Four of these uprights carry the payload deck of a field robot, each standing on a sheet shelf and holding a flat frame 144.4 mm above it, with one central 5.5 mm hole in shelf and frame. Measured up from the shelf, a cross frame lies against one face with 5.5 mm holes at 33 and 113 mm, and a fore-and-aft brace lies against the neighbouring face with 5.5 mm holes at 24 and 122 mm, all on the upright's centre line; on the other side of the robot the brace lies on the opposite face. The worst load is a jolt of 560 N fore and aft at the top, in a splash-proof body, and 200 are needed a year.

The upright is a short strut with screws on four levels, so I saw it from 15 mm square 6061 bar, 144.4 mm long, and only drill and tap it. The bar's own flat faces are the seats for frame and brace.

The jolt bends it where the upper brace screw crosses it: 560 N x 22.4 mm = 12.5 N m. With the 5 mm hole, the section modulus is 542 mm3, so the stress is 23 MPa, and under 34 MPa at the frame screw just below, which is small for 6061-T6.

All threads are M5. Those in the ends are 12.5 mm deep, and their drill points stop at 14.9 mm, clear of the nearest cross hole, which begins 19.9 mm from the upper end. The side threads go right through, so one part serves every corner, whichever face the brace lies on. The two directions of cross holes are 9 mm apart in height and leave 4 mm of metal between them.

The part in FreeCAD (millimetres):

```python
"""Post."""

import FreeCAD as App
import Part
from FreeCAD import Vector

LID_TOP_Z = 387
LID_WALL = 2
LID_SEAL_GAP = 1.6
SHELF_Z = 234
POST = 15
POST_SCREW_Z = (267, 347)
TOP_FRAME_T = 5
SIDE_BRACE_Z = (258, 356)
PITCH = {2: 0.4, 3: 0.5, 4: 0.7, 5: 0.8, 6: 1, 8: 1.25}
X = Vector(1, 0, 0)
Y = Vector(0, 1, 0)
Z = Vector(0, 0, 1)
TOP_FRAME_Z = LID_TOP_Z - LID_WALL - LID_SEAL_GAP - TOP_FRAME_T


def drill(places, d, depth):
    """Cutters for holes; each place is a point and the direction into the part."""
    return [Part.makeCylinder(d / 2, depth, point, direction) for point, direction in places]


def tap(places, d, depth):
    """A blind thread, drilled three pitches deeper."""
    return drill(places, d, depth) + drill(places, round(d - PITCH[d], 1), depth + 3 * PITCH[d])


POST_L = TOP_FRAME_Z - SHELF_Z
POST_ENDS, POST_THREAD = [(Vector(0, 0, POST_L), -Z), (Vector(0, 0, 0), Z)], 12.5
POST_SIDES = [(Vector(0, -POST / 2, z - SHELF_Z), Y) for z in POST_SCREW_Z]
POST_SIDES += [(Vector(POST / 2, 0, z - SHELF_Z), -X) for z in SIDE_BRACE_Z]

piece = Part.makeBox(POST, POST, POST_L, Vector(-POST / 2, -POST / 2, 0))
for cutter in tap(POST_ENDS, 5, POST_THREAD) + drill(POST_SIDES, 5, POST):
    piece = piece.cut(cutter)

result = piece.removeSplitter()
Part.show(result)
```
